This board is the floor of a ward cart's base box and joins the 18.9 kg loaded cart to its undercarriage. Ten a year, indoors. From its centre (x left, y rear, mm), side panels stand at x ±168, with rebates 12 high, 175 long, 4 deep and screws at y ±110; end walls stand at y ±133. Undercarriage M5 screws: (±113 and ±138, -106 and -70), (±138, -28, 8 and 80). On top: a 151 × 94 battery, up to 1 oversize, at (0, -53), on a 6 mm foam pad that it squeezes to 4; M4 strap inserts at (±91, -80 and -26); M3 standoffs at the corners of 90 × 66 about (0, 58) and 58 × 90 about (±88, 78). Plugs 11.6 across pass at (151, -122), (-88, -120), (-75, 12), (157, -48), where grommets for a 13 mm hole then go in round the leads. A toggle switch, body 28 × 16, M12 thread 9 long, 5 mm nut, sits at (-41, -116). A 16 mm rod enters from below at (0, 125).

The panel rebates set 12 mm, and plywood of that thickness holds screws in both its face and its ends. Routing suits a flat board with this many holes, since all the upright ones come out of one set-up.

Each end has a stub tenon 160 mm wide and 3.5 mm long. It leaves 0.5 mm at the bottom of the rebate, and its 3.5 mm root radii fit within the 175 mm length. Pilot holes 21 mm deep take the panel screws.

The battery drops into a seat of 152.6 × 95.6 mm, which accepts an oversize case and stops it sliding. The seat is 7 mm deep, so on its squeezed pad the battery stands 3 mm down in it, and 5 mm of board is left. Round the switch, an 8 mm recess leaves 4 mm, so the 9 mm thread still has 5 mm for its nut. The plug holes are 13 mm. A 19 mm notch, open to the rear edge, clears the rod by 1.5 mm a side.

The part in build123d (millimetres):

```python
"""Box floor."""

from build123d import *

BODY_W = 360
BODY_D = 290
BOARD = 12
INNER_W, INNER_D = BODY_W - 2 * BOARD, BODY_D - 2 * BOARD
TENON_W = 160
TENON_L = 3.5
ROUTER_R = 3.5
SHELF_SCREW_Y = 110
WOOD_PILOT = 2.5
WOOD_PILOT_DEPTH = 21
INSERT_PILOT = 5.5
M3_CLEAR = 3.4
M5_CLEAR = 5.5
TUBE = 22
LEG_X = 138
APEX_Y = -88
GUSSET_T = 3
CLINCH_IN = 14
CLINCH_Y = 18
GUSSET_X = (LEG_X - TUBE / 2, LEG_X + TUBE / 2 + GUSSET_T)
GUSSET_SCREWS = [(x - CLINCH_IN, APEX_Y + s * CLINCH_Y) for x in GUSSET_X for s in (-1, 1)]
PIVOT_Y = -10
HANGER_SCREW = 18
SPRING_Y = 80
HANGER_SCREWS = [(LEG_X, PIVOT_Y + s * HANGER_SCREW) for s in (-1, 1)]
STAY_SCREWS = [*HANGER_SCREWS, (LEG_X, SPRING_Y)]
ROD_D = 16
ROD_Y = INNER_D / 2 - ROD_D / 2
NOTCH_W = 19
BATTERY_L = 151
BATTERY_W = 94
BATTERY_Y = -53
BATTERY_SEAT, BATTERY_SEAT_DEPTH = (BATTERY_L + 1.6, BATTERY_W + 1.6), 7  # the case is 1 over size at most
STRAP_HOLE = 13
STRAP_SPAN = BATTERY_L + 5
STRAP_Y = [BATTERY_Y + s * 27 for s in (-1, 1)]
STRAP_SCREWS = [(s * (STRAP_SPAN / 2 + STRAP_HOLE), y) for y in STRAP_Y for s in (-1, 1)]
GROMMET_HOLE = 13
GROMMETS = [(151, -122), (-88, -120), (-75, 12), (157, -48)]
SWITCH_AT, SWITCH_HOLE, SWITCH_RECESS, RECESS_DEPTH = (-41, -116), 12.5, (33, 20), 8
PCB_INSET = 5
CONTROLLER, CONTROLLER_AT = (100, 76), (0, 58)
BRIDGE, BRIDGE_AT = (68, 100), [(s * 88, 78) for s in (1, -1)]


def pcb_holes(size, at=(0, 0)):
    return [(at[0] + sx * (size[0] / 2 - PCB_INSET), at[1] + sy * (size[1] / 2 - PCB_INSET)) for sx in (-1, 1) for sy in (-1, 1)]


def both_sides(points):
    return [(s * x, y) for s in (1, -1) for x, y in points]


STANDOFFS = pcb_holes(CONTROLLER, CONTROLLER_AT) + [p for at in BRIDGE_AT for p in pcb_holes(BRIDGE, at)]


def deck_outline(depth, notched=False):
    """The floor's outline, with a stub tenon at each end."""
    with BuildSketch() as outline:
        Rectangle(INNER_W, depth)
        Rectangle(INNER_W + 2 * TENON_L, TENON_W)
        roots = [v for v in outline.vertices() if abs(abs(v.X) - INNER_W / 2) < 0.01 and abs(abs(v.Y) - TENON_W / 2) < 0.01]
        fillet(roots, ROUTER_R)
        if notched:
            with Locations((0, ROD_Y + BOARD * 2)):
                SlotCenterToCenter(BOARD * 4, NOTCH_W, rotation=90, mode=Mode.SUBTRACT)
    return outline.sketch


def edge_pilots(places):
    """Pilot holes in both ends of a board, for the screws through the side panels."""
    return [Plane((s * INNER_W / 2, y, BOARD / 2), z_dir=(s, 0, 0)) for s in (-1, 1) for y in places]


FLOOR_HOLES = {
    "standoffs": (M3_CLEAR, STANDOFFS),
    "gussets and stays": (M5_CLEAR, both_sides(GUSSET_SCREWS + STAY_SCREWS)),
    "strap inserts": (INSERT_PILOT, STRAP_SCREWS),
}

with BuildPart() as floor:
    extrude(deck_outline(INNER_D, notched=True), BOARD)
    for diameter, places in (*FLOOR_HOLES.values(), (GROMMET_HOLE, GROMMETS), (SWITCH_HOLE, [SWITCH_AT])):
        with Locations(*places):
            Hole(diameter / 2)
    for place, size, depth in ((SWITCH_AT, SWITCH_RECESS, RECESS_DEPTH), ((0, BATTERY_Y), BATTERY_SEAT, BATTERY_SEAT_DEPTH)):
        with BuildSketch(Plane.XY.offset(BOARD)):
            with Locations(place):
                RectangleRounded(*size, ROUTER_R)
        extrude(amount=-depth, mode=Mode.SUBTRACT)
    with Locations(*edge_pilots((-SHELF_SCREW_Y, SHELF_SCREW_Y))):
        Hole(WOOD_PILOT / 2, WOOD_PILOT_DEPTH)

result = floor.part
```
